- 600 pieces a year, four to a laboratory instrument. Two carry a small steel door and two a clear plastic cover, at the top and bottom edges.
- Each block holds a steel hinge pin, 4 mm across and 16 mm long, which must stand 8 mm out beyond the door's edge and turn in a fixed 4.2 mm hole.
- Datum: the pin's axis, and the door's edge as z = 0, with z inward.
- The door's side wall has its inner face 4 mm from the axis. It is 1.5 mm steel on the door and 3 mm acrylic on the cover, with a 3.4 mm hole level with the axis at z = 13 mm.
- The steel door's front skin lies 5.5 mm from the axis, and its inner bend radius is 1.5 mm.
- Load: the door weighs 4 N, centred 60 mm from the axis; with blocks 200 mm apart, 1.2 N sideways on each.
- The door must come off from outside, with the pins left in their blocks.

With loads of a few newtons, position decides the shape. The wall is 4 mm from the pin's axis, so 8 mm square aluminium bar, sawn to 18 mm, lies flat on it with the pin in the middle. Its front edge ends where the door's bend begins.

The pin's hole is 3.98 mm, a press fit for the 4 mm pin, and 9 mm deep. The pin goes in 8 mm, which leaves 1 mm below it and 8 mm standing out. The wall round the pin is 2 mm.

An M3 thread goes right through at z = 13 mm, beyond the drill point of the pin's hole. A screw from outside pulls the wall against the block; with it out, the door lifts away and the pin stays in its block. The upper block must then be held, as nothing else keeps it up. The symmetrical section serves left and right, top and bottom.

One screw holds each block; its clamping, and the pin in its fixed hole, keep the block from turning on the wall. That suits these loads, but not a person leaning on the open door.

The part in CadQuery (millimetres):

```python
"""Pivot block."""

import math
import cadquery as cq

DRILL_POINT = 0.5 / math.tan(math.radians(70))  # of a 140 degree drill, per diameter
PRESS = 0.02
PIVOT, PIVOT_H, PIVOT_SCREW = 8, 18, 13


def blind(d, depth):
    """A drilled hole that ends in the drill's point."""
    return (
        cq.Workplane("XZ")
        .polyline([(0, 0), (d / 2, 0), (d / 2, depth), (0, depth + DRILL_POINT * d)])
        .close()
        .revolve(360, (0, 0), (0, 1))
    )


pivot = (
    cq.Workplane("XY")
    .box(PIVOT, PIVOT, PIVOT_H, centered=(True, True, False))
    .cut(blind(4 - PRESS, 9))
    .faces(">X")
    .workplane(origin=(0, 0, PIVOT_SCREW))
    .hole(3)
)

result = pivot
```
